- Closes the rear of a welding robot's connector box and carries every plug from the cabinet. 1500 a year.
- Datum: plate centre, seen from inside the box, x right, y up.
- Box: flange face about 250 × 140 mm, opening 220 × 114, four M4 threads at 234 × 96.
- Power socket at (30, −28): body 52, flange 63.5 square, M4 at 49.2 square.
- Signal socket at (−31, −30): body 41, flange 50.8 square, M3 at 39.7 square.
- Welding socket at (−80, −38): body 24, M3 at 24 square.
- Gas union M6 at (82, −36).
- Inside: a circuit board on M3 standoffs, 132 × 44 about (−32, 28), and a battery holder with M3 at (74, 6) and (74, 50).
- An M5 earth point at (92, −12), with bare metal contact.
- Heavy plugs are pulled and knocked; the hall is damp.

The plate has to hold three sockets, a board and a battery on one flat face, and make a sound earth. I cut it by laser from 3 mm S235, so all holes come in one pass and true to each other.

The outline is 248 × 134 with 8 mm corners, just inside the box's flange. Socket holes are 0.4 mm larger than the bodies. Between the power and signal holes 14 mm of steel remain, and their flanges clear each other by nearly 4 mm.

The small screws thread straight into the plate: 14 M3, four M4 and one M5. The program draws these holes at full thread size, which would leave nothing to tap, so the laser's file must have them at 2.5, 3.3 and 4.2 mm. Three millimetres give M3 six turns and M4 four, which is enough for sockets and board, so these need no nuts behind the wiring. M5 gets under four turns, so the earth screw should also take a nut.

Powder coating keeps off the damp. The earth point is masked, as paint there would break the contact.

The part in build123d (millimetres):

```python
"""Connector plate."""

import math
from collections import namedtuple
from build123d import *

CLEAR = {3: 3.4, 4: 4.5, 5: 5.5, 6: 6.6, 8: 9, 10: 11, 12: 13}
BOX_WIDE = 250
BOX_HIGH = 140
PANEL_SCREWS = (234, 96)
PANEL_THICK = 3
BOARD_SCREWS = (132, 44)
BOARD_AT = (-32, 28)
Socket = namedtuple("Socket", "y z tail barrel flange screws screw")
PANEL_SOCKETS = {"Power": Socket(30, -28, 52, 57.2, 63.5, 49.2, 4), "Signal": Socket(-31, -30, 41, 44.5, 50.8, 39.7, 3),  # MIL-DTL-5015, shells 36 and 28
                 "Welding": Socket(-80, -38, 24, 24, 32, 24, 3)}
BATTERY_AT, EARTH_AT, GAS_AT = (74, 28), (92, -12), (82, -36)
PX = (1, 0, 0)
PY = (0, 1, 0)
PZ = (0, 0, 1)


def spot(way, level, u=0, v=0):
    """The point (u, v) of the plane square to way: (y, z), (x, z) or (x, y)."""
    return (level, u, v) if way[0] else (u, level, v) if way[1] else (u, v, level)


def polar(radius, angle, centre=(0, 0)):
    return centre[0] + radius * math.cos(math.radians(angle)), centre[1] + radius * math.sin(math.radians(angle))


def ring(circle, count, start=0, centre=(0, 0)):
    return [polar(circle / 2, start + 360 * k / count, centre) for k in range(count)]


def four(wide, high, centre=(0, 0)):
    return [(centre[0] + a * wide / 2, centre[1] + b * high / 2) for a, b in ((-1, -1), (1, -1), (1, 1), (-1, 1))]


def oblong(wide, high, corner, centre=(0, 0)):
    return [(u, v, corner) for u, v in four(wide - 2 * corner, high - 2 * corner, centre)]


def facing(way, level, u=0, v=0, turn=0):
    """The place of a piece whose z points along way."""
    return Plane(spot(way, level, u, v), x_dir=PY if way[0] else PX, z_dir=way).location * Rot(0, 0, turn)


def tangents(rim):
    """For each circle of a rim: where the outline meets it, its middle on it, and where it leaves."""
    normals = []
    for (u, v, r), (p, q, s) in zip(rim, rim[1:] + rim[:1]):
        normals.append(math.degrees(math.atan2(q - v, p - u) - math.acos((r - s) / math.hypot(p - u, q - v))))
    out = []
    for (u, v, r), a, b in zip(rim, normals[-1:] + normals, normals):
        sweep = (b - a) % 360 if r > 0 else -((a - b) % 360)
        out.append([polar(r, angle, (u, v)) for angle in (a, a + sweep / 2, b)])
    return out


def outline(rim, way=PZ, level=0):
    """The face inside a rim, looking along way."""
    if len(rim) == 1:
        return Face(Wire.make_circle(rim[0][2], Plane(facing(way, level, *rim[0][:2]))))
    marks = [[spot(way, level, *p) for p in three] for three in tangents(rim)]
    edges = []
    for circle, here, there in zip(rim, marks, marks[1:] + marks[:1]):
        if circle[2]:
            edges.append(Edge.make_three_point_arc(*here))
        edges.append(Edge.make_line(here[2], there[0]))
    face = Face(Wire(edges))
    return face if face.normal_at().dot(Vector(way)) > 0 else -face


def pierced(rim, holes):
    """A flat with its holes: (spots, diameter), or a rim."""
    inner = [r for hole in holes for r in ([[(*p, hole[1] / 2)] for p in hole[0]] if isinstance(hole, tuple) else [hole])]
    return outline(rim).cut(*map(outline, inner))


def socket_spots(screw):
    return [p for s in PANEL_SOCKETS.values() if s.screw == screw for p in four(s.screws, s.screws, (s.y, s.z))]


PANEL_RIM = oblong(BOX_WIDE - 2, BOX_HIGH - 6, 8)
PANEL_HOLES = [(four(*PANEL_SCREWS), CLEAR[4]), ([GAS_AT], CLEAR[6]), *[([(s.y, s.z)], s.tail + 0.4) for s in PANEL_SOCKETS.values()]]
BATTERY_SPOTS = ring(44, 2, 90, BATTERY_AT)
PANEL_TAPS = [(socket_spots(3) + BATTERY_SPOTS + four(*BOARD_SCREWS, BOARD_AT), 3), (socket_spots(4), 4), ([EARTH_AT], 5)]

with BuildPart() as plate:
    extrude(pierced(PANEL_RIM, PANEL_HOLES + PANEL_TAPS), PANEL_THICK)

result = plate.part
```
